- Inside the hand grip of a microscope stage, a steel cable 0.8 mm thick releases the stage's drives. This part turns the cable from upright to level, by about 90°.
- Datum: the sheave's axis, where it crosses the centre line of the grip's 16 mm bore at a right angle.
- The cable's centre line runs 6.4 mm behind the axis on its way up, and 6.4 mm above it on its way forwards. It must stay in the bore's middle plane and must not jump off when slack.
- A fixed 3 mm pin crosses the bore along the axis.
- The part is dropped in along the bore before the pin is fitted.
- Motion: under 3 mm of cable at each press.
- Load: 17 N on the button, through a 13 : 5.5 mm crank, is 40 N in the cable.
- Volume: 100 a year, one in each grip.

The cable moves less than 3 mm a press, about a fifteenth of a turn, so a plain bore on the pin is enough. The sheave is turned, grooved and drilled in one piece from C360 brass, which runs well on a steel pin.

- **Groove:** 12 mm across at its floor, which puts the centre of a 0.8 mm cable at 6.4 mm. It is 1.2 mm wide and 0.8 mm deep, so the cable lies wholly between the rims. Whether it stays there when slack is to be tested.
- **Rim:** 13.6 mm across and 3 mm wide, about 1 mm clear of the 16 mm bore.
- **Hub:** 6 mm across and 14 mm long. At that radius the bore is 14.8 mm wide, so the sheave can float only 0.4 mm each way and the groove stays in the middle. No loose spacers are needed.
- **Bore:** 3.1 mm. The cable's two pulls add up to 40 x 1.41 = 57 N, which over 3.1 x 14 mm is 1.3 MPa.

The model, in OpenSCAD:

```openscad
// Cable sheave.

$fn = 96;

GRIP_BORE = 16;
SHEAVE_D = 12;
SHEAVE_T = 3;
SHEAVE_GROOVE = 1.2;
SHEAVE_HUB_D = 6;
SHEAVE_PIN_D = 3;

eps = 0.01;

module rod(d, length) {
    cylinder(d = d, h = length, center = true);
}

hub = GRIP_BORE - 2;

difference() {
    union() {
        rod(SHEAVE_HUB_D, hub);
        difference() {
            rod(SHEAVE_D + 1.6, SHEAVE_T);
            // the cable's groove
            difference() {
                rod(SHEAVE_D + 1.6 + 2, SHEAVE_GROOVE);
                rod(SHEAVE_D, SHEAVE_GROOVE + 2 * eps);
            }
        }
    }
    rod(SHEAVE_PIN_D + 0.1, hub + 2 * eps);
}
```
